Two controller chips on a circuit board share one rigid, sprung heat sink. This part carries the heat from one chip to the sink.

- Chip top: 11 x 11 mm, flat, giving off 1.9 W.
- Temperature drop across the part: under 5 K.
- The chips sit 24 mm apart and may differ by 0.1 mm in height, so the sink can lie slightly tilted.
- The sink presses on each chip with 6.8 N.
- It must stay on the sink while the sink is turned over and fitted.
- Surroundings: air at 55 °C, chip up to 110 °C.
- Quantity: 400,000 a year.

A tilt of 0.1 mm over 24 mm makes a wedge of about 0.05 mm across one chip. A hard shim would then touch along one edge only, so the part has to be soft. I use ceramic-filled silicone of 3 W/mK, which stands the heat and clings to the sink by its own tack.

At 0.5 mm thick the wedge is a tenth of the thickness. The drop is 0.0005 / (3 x 0.000121) x 1.9 = 2.6 K. Doubling the thickness would give 5.2 K and miss the limit.

The outline is the chip's full 11 x 11 mm, to use all of its top. Corners have a 0.5 mm radius. It is cut from sheet with a steel-rule die, which suits a plain outline like this.

The model, in FreeCAD:

```python
"""Thermal pad."""

import FreeCAD as App
import Part
from FreeCAD import Vector

CHIP_W = 11
PAD_T = 0.5

pad = Part.makeBox(CHIP_W, CHIP_W, PAD_T, Vector(-CHIP_W / 2, -CHIP_W / 2, 0))
vertical_edges = [
    e for e in pad.Edges
    if abs(e.Vertexes[0].Z - e.Vertexes[1].Z) > PAD_T / 2
]
result = pad.makeFillet(PAD_T, vertical_edges)

Part.show(result)
```
